A robot's top cover stays open by itself, thanks to a friction insert in its hinge. This part joins that insert to the cover.
- The insert is 10 mm across, knurled, 65 mm long, and pressed in. Its core stands 0.45 mm proud at each end.
- The hinge's fixed barrels leave a gap of 68 mm, with a nominal 1 mm shim at each end.
- The hinge line runs 6.5 mm below the underside of the cover, which is 2 mm aluminium sheet.
- The friction torque is 2 N m, both ways.
- The hinge is outdoors and gets wet.
- We need 80 a year.

A round barrel of 13 mm touches the cover's underside exactly where the hinge line wants it, 6.5 mm away, so it can be welded straight on without a bracket. It is turned from 6061-T6 bar, which welds to the aluminium cover.

The length follows from the gap: 65 mm, plus 0.9 for the insert's proud ends and 2 for the shims, fills 67.9 of the 68 mm. The barrel itself then never rubs.

With the 10 mm bore the wall is 1.5 mm. That is thin enough for the weld's heat to distort, so the bar is only pilot drilled on the lathe, and drilled and reamed for the insert once it sits on the cover. Both outer edges have a 0.5 mm chamfer.

The part in build123d (millimetres):

```python
"""Cover barrel. Welded on with a pilot bore, and then drilled and reamed for the friction insert."""

import math
from build123d import *

COVER_BARREL_D = 13
FRICTION_D = 10
FRICTION_L = 65


def outline(points, radii=0):
    """A flat face through corners, each rounded by its radius."""
    points = [Vector(p) for p in points]
    radii = radii if isinstance(radii, (list, tuple)) else [radii] * len(points)
    turns = []
    for k, (p, r) in enumerate(zip(points, radii)):
        a, b = (points[k - 1] - p).normalized(), (points[(k + 1) % len(points)] - p).normalized()
        half = math.radians(a.get_angle(b)) / 2
        turns.append((p + a * (r / math.tan(half)), p + (a + b).normalized() * (r / math.sin(half) - r), p + b * (r / math.tan(half))) if r else (p,))
    edges = []
    for turn, after in zip(turns, turns[1:] + turns[:1]):
        edges += [Edge.make_three_point_arc(*turn)] * (len(turn) > 1) if len(turn) > 1 else []
        if (turn[-1] - after[0]).length > 1e-6:
            edges.append(Edge.make_line(turn[-1], after[0]))
    return Face(Wire(edges))


def section(profile):
    """The half section of a turned piece: (radius, z) corners, a third number chamfers that corner."""
    points = []
    for k, (r, z, *edge) in enumerate(profile):
        p = Vector(r, 0, z)
        near = [Vector(q[0], 0, q[1]) for q in (profile[k - 1], profile[(k + 1) % len(profile)])]
        points += [p + (q - p).normalized() * edge[0] for q in near] if edge else [p]
    return outline(points)


def barrel_profile(d, length, bore):
    return [(bore / 2, 0), (d / 2, 0, 0.5), (d / 2, length, 0.5), (bore / 2, length)]


COVER_BARREL = barrel_profile(COVER_BARREL_D, FRICTION_L, FRICTION_D)

with BuildPart() as barrel:
    revolve(section(COVER_BARREL), Axis.Z)

result = barrel.part
```
